- A sheathed heater warms two cold copper blocks in a cryopump, to drive off captured gas. This part presses the heater on a block and carries its heat across. Each pump has two, so 2,400 a year.
- Heater: 6 mm round and straight here, lying on the block's flat face.
- Block: M3 threads 8 mm deep, 10 mm to each side of the heater's axis and 8 mm each way along it from the centre.
- Indium foil, 0.2 mm, goes between this part and the heater, and between this part and the block.
- Room on the face: 34 mm across the heater, 33 mm along it.
- In assembly one block, its face 20 mm off the cold finger's axis, passes a 68 mm hole. The other, 39 mm off, passes a 104 mm bore.
- Up to 100 W, from about 10 K to 330 K, in high vacuum with some hydrogen.

A round heater touches a flat block only along a line, so most of the 100 W has to go round through this part. I mill it from OFHC copper, which conducts well and shrinks with the copper block, and nickel plate it.

The groove is 6.4 mm wide, which leaves 0.2 mm for foil on each side of the heater. It is 5.9 mm deep. With foil under the feet its crown stands 6.1 mm off the block, so the foil over the 6 mm heater is squeezed from 0.2 to 0.1 mm and fills the gap.

The body is 30 x 32 x 9 mm. On the block that sits 20 mm off axis, its outer corners reach √(29.2² + 15²) = 32.8 mm, inside the 34 mm radius of the hole.

Four 3.4 mm holes have 7.5 mm counterbores, wide enough for 7 mm conical washers that keep the load on as the indium creeps. The 4.5 mm left under them puts the screw heads below the top face.

CAD program (CadQuery, mm):

```python
"""Heater clamp."""

import cadquery as cq

HEATER_D = 6
FOIL, CLAMP_NIP = 0.2, 0.1  # indium, and how far the clamps squeeze it on the heater
CLAMP_GROOVE = (HEATER_D + 2 * FOIL, HEATER_D - CLAMP_NIP)
CLAMP = (30, 32, 9)
CLAMP_SEAT = 4.5
CLAMP_SCREWS = [(x, y) for x in [-10, 10] for y in [-8, 8]]

groove = (
    cq.Workplane("XZ")
    .slot2D(2 * CLAMP_GROOVE[1], CLAMP_GROOVE[0], 90)
    .extrude(CLAMP[1], both=True)
)

clamp = (
    cq.Workplane("XY")
    .box(*CLAMP, centered=(True, True, False))
    .cut(groove)
    .faces(">Z")
    .workplane(origin=(0, 0, CLAMP[2]))
    .pushPoints(CLAMP_SCREWS)
    .cboreHole(3.4, 7.5, CLAMP[2] - CLAMP_SEAT)
)

result = clamp
```
